Each arm of an implement lift swings on a pin of 25, and needs a bearing seat at its root.

Requirements, from the pin's axis and the middle of the arm:
- The arm is a steel plate 15 thick with a rounded root 88 high.
- Two bronze bushes go in, one from each end. Each has a seat of 32, 15 long, and a flange of 48 × 3 that stands outside.
- The arm hangs in a fork 50.5 wide inside. A 2 mm shim pack goes between each flange and the fork.
- Grease arrives from the pin, at the middle.
- The off-centre lift actuator puts up to 12 kN across the more heavily loaded seat.
- Mud and water. Two per vehicle, so 50 a year.

The fork sets the length: 50.5 less two flanges of 3 and two shims of 2 leaves 40.5, so the boss is 40 long. The bushes fill 15 from each end, and the 10 between them is a grease chamber, right where the pin delivers.

The pressure on the bushes is 12,000 / (2 × 15 × 25) = 16 MPa, which greased bronze bears at this slow swing.

It is turned from S355 bar, which welds well to the arm. The outside is 56, so the 48 flanges are backed all over. The finished wall of 12 keeps its shape when the bushes are pressed in. The boss stands 12.5 out of the arm on each side, room for a weld all round. Welding pulls the bore, so both arms' seats are reamed in line afterwards. A bore turned to its finished 32 would leave the reamer nothing to cut and the bushes a loose or crooked seat. So the bore is turned to 30 only, which leaves 1 all round; after welding it is bored and reamed in line to 32. All edges have 0.5 chamfers. The boring takes away those at the bore's mouths, so these are chamfered 0.5 again after reaming, to lead the bushes in.

CAD program (CadQuery, mm):

```python
"""Lift boss."""

import cadquery as cq

BUSH_D = 32

BOSS_D, BOSS_L = 56, 40
BORE_STOCK = 2  # on the diameter: after welding the bore is bored and reamed in line to BUSH_D, and its mouths are chamfered 0.5

result = (
    cq.Workplane("XY")
    .circle(BOSS_D / 2)
    .circle((BUSH_D - BORE_STOCK) / 2)
    .extrude(BOSS_L / 2, both=True)
    .edges("%CIRCLE")
    .chamfer(0.5)
)
```
